- Supports and seals the service hatch in a tug's sheet-metal roof; hands reach the electronics through it.
- Datum: centreline x = 0, y forward.
- Roof: 2.5 mm steel sheet with an opening 366 mm wide, from y = 300 to 502. The ledge is joined to its underside.
- The hatch, 364 x 200 mm, closes on a foam strip that needs a seat at least 6 mm wide all round.
- The hatch's hinges are screwed through roof and ledge: M4 at x = ±75 and ±105, y = 281.5, nuts below.
- One M5 screw at (0, 489) holds the hatch shut; its fixed nut, 9 mm across flats, sits under the ledge.
- Chassis plates stand at x = ±194. The roof is lowered between and over them.
- Reach wanted: at least 330 x 150 mm.
- Light hand loads, indoor dust. One per tug, 120 a year.

A flat frame does all of this. It is laser-cut from 2.5 mm S235, like the roof, so it welds to it without trouble and is coated with it.

Outside it measures 384 x 244 mm. The sides overlap the roof by 9 mm and stay 2 mm clear of the chassis plates. A 2.5 mm fillet along the side edges would foul those plates, so the frame is welded along its front and rear edges only. That leaves the side laps open to dust: after welding, a bead of paintable seam sealant closes them along the side edges, wiped down to 1 mm so that it clears the plates. The rear edge runs 30 mm under the roof, so the hinge screws clamp both sheets, 5 mm of steel.

The opening is 350 x 170 mm. It leaves a 7 mm seat for the foam along the sides and the rear. At the front the seat widens to 23 mm, because the closing screw and its weld nut sit there.

The corners of the frame and its opening have 5 mm radii. The hinge holes are 4.5 mm and the screw's hole is 5.5 mm. The thread is in the weld nut, since 2.5 mm of sheet would hold only three turns of M5.

CAD program (FreeCAD, mm):

```python
"""Hatch ledge. Welded under the roof"""

import FreeCAD as App
import Part
from FreeCAD import Vector


def grid(xs, ys):
    return [(x, y) for y in ys for x in xs]


def both(size):
    return (size, -size)


CLEAR = {3: 3.4, 4: 4.5, 5: 5.5, 6: 6.6, 8: 9, 10: 11}  # ISO 273 medium
SHEET = 2.5
HATCH = (364, 200)
HATCH_Y = 401
HATCH_R = 5
HATCH_GAP = 1
HATCH_SCREW = (0, 489)
LEDGE = (384, 244)
LEDGE_Y = 392
LEDGE_OPENING = (350, 170)
OPENING_Y = 393
LEAF_HOLES = grid(both(15), (19,))
HATCH_HINGES = grid(both(90), (HATCH_Y - (HATCH[1] + HATCH_GAP) / 2,))


def holes(z, places, d, depth):
    """Holes down from a level."""
    return [Part.makeCylinder(d / 2, depth, Vector(x, y, z - depth)) for x, y in places]


FIXED_LEAF_SCREWS = [(x + u, y - v) for x, y in HATCH_HINGES for u, v in LEAF_HOLES]


def rounded_plate(size, y):
    """A sheet with rounded corners, centred on (0, y)."""
    plate = Part.makeBox(size[0], size[1], SHEET, Vector(-size[0] / 2, y - size[1] / 2, 0))
    corners = [e for e in plate.Edges if e.BoundBox.ZLength > SHEET / 2]
    return plate.makeFillet(HATCH_R, corners)


def hatch_frame(size, y):
    """A frame round the opening under the hatch."""
    return rounded_plate(size, y).cut(rounded_plate(LEDGE_OPENING, OPENING_Y))


ledge = hatch_frame(LEDGE, LEDGE_Y)
ledge = ledge.cut(holes(SHEET, FIXED_LEAF_SCREWS, CLEAR[4], SHEET))
ledge = ledge.cut(holes(SHEET, [HATCH_SCREW], CLEAR[5], SHEET))

result = ledge
Part.show(result)
```
